- Bottom plate of a 68 kg wheeled robot; everything in the base stands on it. 200 a year.
- Datum: robot centre, x right, y ahead. Underside 61 mm above the floor.
- Castors: M10 stems at (±90,±141), trail 19 mm. Worst case, they carry all 667 N.
- Driven wheels 140 × 45 at x ±155, moving 10 mm up and down. Arms and linkage pass through at x 99–129, y −22 to 77; motor leads inboard to x 50.
- Arm pivots: M6 at x ±107 and ±121, y 116. Spring posts: M8 at (±114,−50).
- Walls: M5 at (±90,±40) and (±90,±88).
- M4 screws from above: battery tray (±37.5,−100±37.5), motor driver (0,58) and (0,152), skin brackets at radii 186 and 200, 32.5° off the x axis.
- M4 from below: bar bearings (±68,77±10), bumper (±198,±30) and (±24,±154).
- M3: board pillars x ±67, y 47, 102, 157; bump switch (−24.1,199.2), (−1.9,188.9).
- Bumper posts, 14 × 10, rise through at (−19.3,180) and (12,200) and slide 6 mm back. Drain pipe, 12 mm: (115,−81).
- M12 drop sensors: (±154,131), (38,197), (±45,−196).
- Skin's inside radius: 222 mm. Damp floors.

Nearly everything here is a hole position, so I make one flat plate. The laser cuts the outline and the larger holes, and the small ones are drilled in a jig. It is 6 mm mild steel, 214 mm in radius, which leaves 8 mm to the skin. Six millimetres gives an M4 screw one and a half diameters of thread, so the small holes are tapped directly and need no nuts underneath.

Each side gets a single stepped opening for wheel, arm and motor lead. The two openings leave 100 mm of plate between them at the axle line. If the castors carry everything, that strip alone sees 333 N × (141 + 19) mm = 53 N m. Over 100 × 6² / 6 = 600 mm³ that is 89 MPa, against 235 MPa yield, before the walls help.

Inner corners are rounded to 3 mm. The plate weighs about 5.3 kg, and at this height that weight steadies a tall robot. Powder coat keeps damp floors from rusting it.

The model, in CadQuery:

```python
"""Base plate."""

import math
import cadquery as cq

SIDES = (-1, 1)
CLEAR = {3: 3.4, 4: 4.5, 5: 5.5, 6: 6.6, 8: 8.5, 10: 10.5}


def corners(x, y, about=(0, 0)):
    return [(about[0] + i * x, about[1] + j * y) for j in SIDES for i in SIDES]


def polar(r, angle):
    return r * math.cos(math.radians(angle)), r * math.sin(math.radians(angle))


BUMPER_TRAVEL = 6
SEAM_ANGLE = 32.5
SEAMS = (SEAM_ANGLE, 180 - SEAM_ANGLE, 180 + SEAM_ANGLE, -SEAM_ANGLE)
BRACKET_SCREWS = (200, 186)
CASTORS = corners(90, 141)
ARM_X = 114
PIVOT_Y = 116
FORK_SCREW = 7
SPRING_Y = -50
ROLL_Y = 77
SADDLE_X = 68
SADDLE_SCREW = 10
PLATE_T = 6
PLATE_R = 214
WALL_SCREWS = corners(90, 40) + corners(90, 88)
BUMPER_HANGERS, BUMPER_GUIDES = corners(198, 30), corners(24, 154)
BUMPER_POSTS = BUMPER_HANGERS + BUMPER_GUIDES
STRIKER = (14, 10, 38)
STRIKER_X = 12
STRIKER_Y = 200
MICRO_HOLES = ((-11.1, 5.15), (11.1, -5.15))
MICRO_TIP = (-6.3, -9)
MICRO_AT = (-13, 194)
FINGER_FACE = MICRO_AT[1] + MICRO_TIP[1]
STRIKER_POSTS = ((MICRO_AT[0] + MICRO_TIP[0], FINGER_FACE - STRIKER[1] / 2), (STRIKER_X, STRIKER_Y))  # the bumper's posts: one behind the bump switch, one to its right
MICRO_SCREWS = [(MICRO_AT[0] + x, MICRO_AT[1] + y) for x, y in MICRO_HOLES]
CLIFFS = ((-154, 131), (38, 197), (154, 131), (-45, -196), (45, -196))
CLIFF_D = 12
BATTERY_Y = -100
VESA = corners(37.5, 37.5)  # VESA 75
DRIVER_Y = 105
DRIVER_SCREWS = [(0, DRIVER_Y + s * 47) for s in SIDES]
POWER_BOARD = (144, 120)
POWER_BOARD_Y = 102
BOARD_MARGIN = 5
WET_Y = -22
SPILL = (115, -59)
SPILL_D = 12


def holes(body, places, d):
    """Round holes through the plate."""
    return body.cut(cq.Workplane("XY").pushPoints(places).circle(d / 2).extrude(PLATE_T))


def board_holes(size, y=0):
    return [(s * (size[0] / 2 - BOARD_MARGIN), y + k * (size[1] / 2 - BOARD_MARGIN)) for k in (-1, 0, 1) for s in SIDES]


BRACKET_FEET = [polar(r, a) for a in SEAMS for r in BRACKET_SCREWS]
TRAY_SCREWS = [(x, y + BATTERY_Y) for x, y in VESA]
FORK_SCREWS = [(s * ARM_X + t * FORK_SCREW, PIVOT_Y) for s in SIDES for t in SIDES]
SADDLE_SCREWS = corners(SADDLE_X, SADDLE_SCREW, (0, ROLL_Y))
PLATE_TAPS = {4: BRACKET_FEET + TRAY_SCREWS + DRIVER_SCREWS + BUMPER_POSTS + SADDLE_SCREWS, 3: board_holes(POWER_BOARD, POWER_BOARD_Y) + MICRO_SCREWS}


def wet(places):
    """Places measured from a point 22 mm behind the robot's centre, turned into places from the centre."""
    return [(x, y + WET_Y) for x, y in places]


well = (
    cq.Workplane("XY")
    .polyline([(50, -16), (97, -16), (97, -34), (129, -34), (129, -77), (188, -77), (188, 77), (97, 77), (97, 16), (50, 16)])
    .close()
    .extrude(PLATE_T)
    .edges("|Z")
    .fillet(3)
)
striker_slots = (
    cq.Workplane("XY")
    .pushPoints([(x, y - BUMPER_TRAVEL / 2) for x, y in STRIKER_POSTS])
    .rect(STRIKER[0] + 3, STRIKER[1] + BUMPER_TRAVEL + 3)
    .extrude(PLATE_T)
    .edges("|Z")
    .fillet(2)
)

plate = cq.Workplane("XY").circle(PLATE_R).extrude(PLATE_T)
plate = plate.cut(well).cut(well.mirror("YZ"))
plate = holes(plate, CASTORS, CLEAR[10])
plate = holes(plate, [(s * ARM_X, SPRING_Y) for s in SIDES], CLEAR[8])
plate = holes(plate, FORK_SCREWS, CLEAR[6])
plate = holes(plate, WALL_SCREWS, CLEAR[5])
plate = holes(plate, CLIFFS, CLIFF_D + 0.4)
plate = holes(plate, wet([SPILL]), SPILL_D + 2)
plate = plate.cut(striker_slots)
for d, places in PLATE_TAPS.items():
    plate = holes(plate, places, d)

result = plate
```
